Two endless belts carry a window cleaning robot over wet glass; each is pressed on with 41 N and must not slip at a friction of 0.37. Each runs on two wheels 75 mm apart, which leave 18.2 mm between their flanges and have 38 grooves at 3 mm pitch, 1.3 mm deep from a radius of 17.6 mm and 1.7 mm wide there; the glass lies 21 mm below the axles, and the hood above leaves 24.7 mm. The belt is set to 28 N a run, the drive can pull 55 N when it stalls, window cleaner wets everything, and 200,000 belts are needed a year.

Grip on wet glass asks for rubber, and a steady pitch under 55 N asks for something that doesn't stretch. The belt is EPDM, which bears water and cleaner, pressed round a sleeve of polyester cord 17 mm wide and 0.4 mm thick.

Its length is 2 x 75 + 38 x 3 = 264 mm, or 88 teeth. The cord lies on the pitch line, at a radius of 18.1 mm on the wheels. Narrow noses on the mandrel hold it there during curing and leave a slit between each two teeth.

The teeth are 1.1 mm high in grooves of 1.3, so they don't bottom and the belt rests on the wheel's rim. The belt's body is 3.4 mm thick, which brings the tread to 21 mm. Grooves 0.8 mm deep at every second tooth give the water somewhere to go. A width of 18 mm leaves 0.2 between the flanges.

The model, in CadQuery:

```python
"""Track. Between its teeth are the marks of the mandrel's noses, on which the cord lies taut. It is cured round, and drawn as it runs."""

from math import pi
import cadquery as cq

AXLE_Z = 21
TRACK_W = 18
BELT_PITCH = 3
GROOVES = 38
WHEEL_R = 17.6
GROOVE_DEPTH = 1.3
TREAD = 0.8
WHEELBASE = 25 * BELT_PITCH
TENSION_CORD_T, TENSION_CORD_W = 0.4, TRACK_W - 1
DRIVE_AT, IDLER_AT = (WHEELBASE / 2, 0), (-WHEELBASE / 2, 0)


def belt_places(on=0):
    """One frame at each tooth of the belt, or a share of a pitch further on, on the line between or round the axles; y points outward."""
    straight = round(WHEELBASE / BELT_PITCH)
    upper = [cq.Location(cq.Vector(DRIVE_AT[0] - (k + on) * BELT_PITCH, 0, 0)) for k in range(straight)]
    upper += [cq.Location(cq.Vector(*IDLER_AT), cq.Vector(0, 0, 1), 360 * (k + on) / GROOVES) for k in range(GROOVES // 2)]
    half_turn = cq.Location(cq.Vector(0, 0, 0), cq.Vector(0, 0, 1), 180)
    return upper + [half_turn * place for place in upper]


def make_sleeve(outer_r, inner_r, width):
    """A closed band round both axles, from the track's low side."""
    return (
        cq.Workplane("XY", origin=(0, 0, -TRACK_W / 2))
        .slot2D(WHEELBASE + 2 * outer_r, 2 * outer_r)
        .slot2D(WHEELBASE + 2 * inner_r, 2 * inner_r)
        .extrude(width)
    )


def make_tension_cord():
    """Polyester cord on the belt's pitch line, in open turns that the rubber flows through; drawn as a closed sleeve."""
    pitch_r = GROOVES * BELT_PITCH / (2 * pi)
    return make_sleeve(pitch_r + TENSION_CORD_T / 2, pitch_r - TENSION_CORD_T / 2, TENSION_CORD_W)


def make_bars(places, points):
    """Bars of one profile across the track, one at each place."""
    bar = cq.Workplane("XY", origin=(0, 0, -TRACK_W / 2)).polyline(points).close().extrude(TRACK_W).val()
    return cq.Workplane("XY").pushPoints(places).eachpoint(lambda place: bar.moved(place))


cord, nose = make_tension_cord(), GROOVES * BELT_PITCH / (2 * pi) - TENSION_CORD_T / 2 + 0.05
tooth = WHEEL_R - GROOVE_DEPTH + 0.2

teeth = make_bars(belt_places(), [(-0.45, tooth), (0.45, tooth), (0.83, WHEEL_R + 0.1), (-0.83, WHEEL_R + 0.1)])
nose_marks = make_bars(belt_places(0.5), [(-0.2, WHEEL_R - 0.1), (0.2, WHEEL_R - 0.1), (0.2, nose), (-0.2, nose)])
tread_grooves = make_bars(
    belt_places()[1::2],
    [(-0.5, AXLE_Z - TREAD), (0.5, AXLE_Z - TREAD), (0.8, AXLE_Z + 0.2), (-0.8, AXLE_Z + 0.2)],
)

track = (
    make_sleeve(AXLE_Z, WHEEL_R, TRACK_W)
    .union(teeth)
    .cut(nose_marks)
    .cut(tread_grooves)
    .cut(cord)
)

result = track
```
